Small ducted thrusters are screwed to a frame plate by the duct, and their motor tails need propping off the same plate. This part is the prop.
- Gap between the plate and the flat boss on the tail: 26 mm.
- Boss: 14 mm diameter, plastic, with an M5 thread in its middle.
- An M5 screw comes through a 5.5 mm hole in the plate, passes the prop and clamps it with about 1,000 N.
- The thruster pushes 22 N along the plate, on its axis 54 mm out from the plate; two screws at the duct, 142 mm away, share it.
- Always under water when in use, against anodised aluminium.
- Keep within 30 mm diameter.
- Four a year.

This is a plain spacer, so it is turned from black acetal bar: 16 mm diameter, 26 mm long, with a 5.5 mm hole right through for the screw. Acetal doesn't corrode, and it won't scratch through the plate's anodising as a metal sleeve could.

Both outer edges have a 0.5 mm chamfer. That leaves a 15 mm flat, which still covers the whole 14 mm boss. The clamping force spreads over the boss's ring, about 130 mm², so 1,000 N gives 7.7 MPa. Acetal carries that without crushing. Even if the duct screws took none of the 22 N, the clamped post would see only 22 x 54 = 1,190 N·mm at the plate. That is 3.7 MPa at the edge of its 15 mm flat, less than the 6.5 MPa that the clamping force puts there, so a freshly tightened joint stays shut. Acetal creeps, though, and over months the clamping can fall by about half, to 3.3 MPa, so the post shouldn't be left to hold the thruster alone. With the duct screws tight it doesn't have to: the thrust's tilt then only pulls or pushes the post with about 22 x 54 / 142 = 8 N.

Both ends are alike, so it can't be fitted the wrong way round.

CAD program (OpenSCAD, mm):

```openscad
// Tail post.

$fn = 96;

CLEAR_5 = 5.5;
LEAD_IN = 0.5;
FOOT_OUT = 54;
TAIL_BOSS = 28;
POST_D = 16;
POST_L = FOOT_OUT - TAIL_BOSS;
eps = 0.01;

TAIL_POST = [
    [POST_D / 2 - LEAD_IN, 0],
    [POST_D / 2, LEAD_IN],
    [POST_D / 2, POST_L - LEAD_IN],
    [POST_D / 2 - LEAD_IN, POST_L]
];

// Revolves (radius, z) points about z.
module turned(profile) {
    rotate_extrude() polygon(profile);
}

module disc(d, z0, z1) {
    translate([0, 0, z0]) cylinder(d = d, h = z1 - z0);
}

module spacer(outside) {
    difference() {
        turned(concat([[0, 0]], outside, [[0, POST_L]]));
        disc(CLEAR_5, -eps, POST_L + eps);
    }
}

spacer(TAIL_POST);
```
